A transformer's neutral busbar, 40 wide, hangs in front of an earthed steel clamp and must be held from it without touching. The clamp's flange is level and has an M8 hole 15 behind its front edge. The busbar's M8 hole is 43 in front of that one, and its top face lies 10 below the flange's underside. Along any surface, at least 14 mm must remain between the metal on the busbar's side and the metal on the clamp's side; a 24 mm washer is used on the busbar's bolt. The busbar weighs under 1 kg, and two such holders share it. The air there is at about 95 °C, and the coils beside it are hotter. 600 a year.

This is a small insulating link with two bolts. Glass polyester strip, pultruded, stands the heat and is stiff enough to carry half a busbar on a short overhang.

It is 10 thick, which fills the step between flange and busbar, so it bolts flat to both. It is 25 wide, a little more than the washer. The length is 71: the holes are 43 apart, with 14 beyond each.

The surface paths decide whether one straight piece will do. Above, the busbar bolt's washer ends 16 from the clamp's edge. Below, the clamp bolt's head ends about 15 from the busbar. Both pass the 14 asked for. The path up the link's sides, from the busbar's edge to the clamp's, misses it as long as the busbar has its holes along its middle: √(8² + 10²) = 12.8. So I ask the busbar's designer to set the bar 4 mm further forward and leave its holes where they are, 16 from its back edge instead of 20. That makes the path √(12² + 10²) = 15.6. Whatever is welded to the busbar's front edge moves forward with it. The two M8 bolts have play in four 9 mm holes and can let the busbar back by 2, which still leaves 14.1. The link's own holes stay 43 apart. The piece is sawn from strip, and its two 9 mm holes are drilled in a jig.

CAD program (build123d, mm):

```python
"""Neutral support. Insulating link from the underside of the upper clamp's flange (z = 0) to the neutral bar.

The front is toward -y; y = 0 is the middle of the transformer's core, 125 behind the clamp's hole."""

from build123d import *

HANGING = (Align.CENTER, Align.CENTER, Align.MAX)
CLEAR = {4: 4.5, 6: 6.6, 8: 9, 10: 11, 12: 13.5}
ARM_W = 25
ARM_END = 14
ARM_Y = -125
SUPPORT_T = 10
NEUTRAL_Y = -168  # the neutral bar's hole, which is to lie 4 behind the bar's middle

with BuildPart() as support:
    with Locations((0, (NEUTRAL_Y + ARM_Y) / 2)):
        Box(ARM_W, ARM_Y - NEUTRAL_Y + 2 * ARM_END, SUPPORT_T, align=HANGING)
    with Locations((0, NEUTRAL_Y), (0, ARM_Y)):
        Hole(CLEAR[8] / 2)

result = support.part
```
